A drone's outer wing slides onto two tubes, and this tongue keeps it from sliding off. The hirer fits one screw from below. Make 6,000 a year.

Measured in mm outboard from the screw's axis:

- M4 screw at 0, with a 9 mm washer, into a nut in a plate that lies flat on the tongue's upper face and reaches from -13 to 13.
- The wing's rib is 3 thick, with its outer face at 43. Its slot for the tongue is 20.6 wide and 3.6 high.
- The tongue is glued into the wing's foam beyond the rib, in a bed that reaches to 80.2 and is 28.4 wide.
- Towards the centre, the tongue slides through the centre section's rib, which lies from 13 to 16 and has the same slot, and the channel ends at -11.4.
- Pull: the wing hanging from the joint and shaken at 3 g, about 12 N.
- The wing must still go fully home if the parts vary by 1 mm.
- Used daily, with dusty hands.

The pull is small: 12 N on a 4 mm screw through 3 mm of wood is 1 MPa. Laser-cut 3 mm birch plywood is enough, and it fills the rib's slot with 0.6 mm of play.

The sliding part is 20 mm wide. Behind the rib it widens to 28 mm, so its shoulders bear on the rib's outer face and the pull does not rest on the glue alone. The wide part runs on to 80 mm, for glue area.

The screw's hole is a slot of 6.5 x 4.5 mm. It gives an M4 screw 1.25 mm each way along the span, so the wing can be pushed home before the screw is tightened. The tip has 6 mm corners, and a router takes a 1.5 mm bevel off its upper edge, which leads it under the nut's plate.

The part in OpenSCAD (millimetres):

```openscad
// Tongue. Its shoulders bear on the panel's rib, its bevel leads it under the nut plate, and the screw's slot lets the panel be pushed home.

$fn = 96;

PLY = 3;
PANEL_RIB_X = 385;
TONGUE_WIDTH = 20;
TONGUE_ROOT_WIDTH = 28;
TONGUE_START = 335;
TONGUE_END = 425;
TONGUE_BEVEL = 1.5;
LOCK_X = 345;

TIP_RADIUS = 6;
ROOT_RADIUS = 3;
SLOT_LENGTH = 6.5;
SLOT_WIDTH = 4.5;

eps = 0.01;

shoulder = PANEL_RIB_X + PLY - LOCK_X;
tip = TONGUE_START - LOCK_X;
root = TONGUE_END - LOCK_X;

module outline() {
    // the tongue, running on into its root
    hull() {
        for (side = [-1, 1])
            translate([tip + TIP_RADIUS, side * (TONGUE_WIDTH / 2 - TIP_RADIUS)])
                circle(r = TIP_RADIUS);
        translate([shoulder, -TONGUE_WIDTH / 2])
            square([1, TONGUE_WIDTH]);
    }
    // the root, with its shoulders
    hull() {
        translate([shoulder, -TONGUE_ROOT_WIDTH / 2])
            square([1, TONGUE_ROOT_WIDTH]);
        for (side = [-1, 1])
            translate([root - ROOT_RADIUS, side * (TONGUE_ROOT_WIDTH / 2 - ROOT_RADIUS)])
                circle(r = ROOT_RADIUS);
    }
}

module slot(length, width) {
    hull()
        for (side = [-1, 1])
            translate([side * (length - width) / 2, 0])
                circle(d = width);
}

difference() {
    linear_extrude(height = PLY)
        difference() {
            outline();
            slot(SLOT_LENGTH, SLOT_WIDTH);
        }

    // bevel
    rotate([90, 0, 0])
        linear_extrude(height = 2 * TONGUE_WIDTH, center = true)
            polygon([
                [tip - eps, PLY - TONGUE_BEVEL - eps],
                [tip + TONGUE_BEVEL + eps, PLY + eps],
                [tip - eps, PLY + eps]
            ]);
}
```
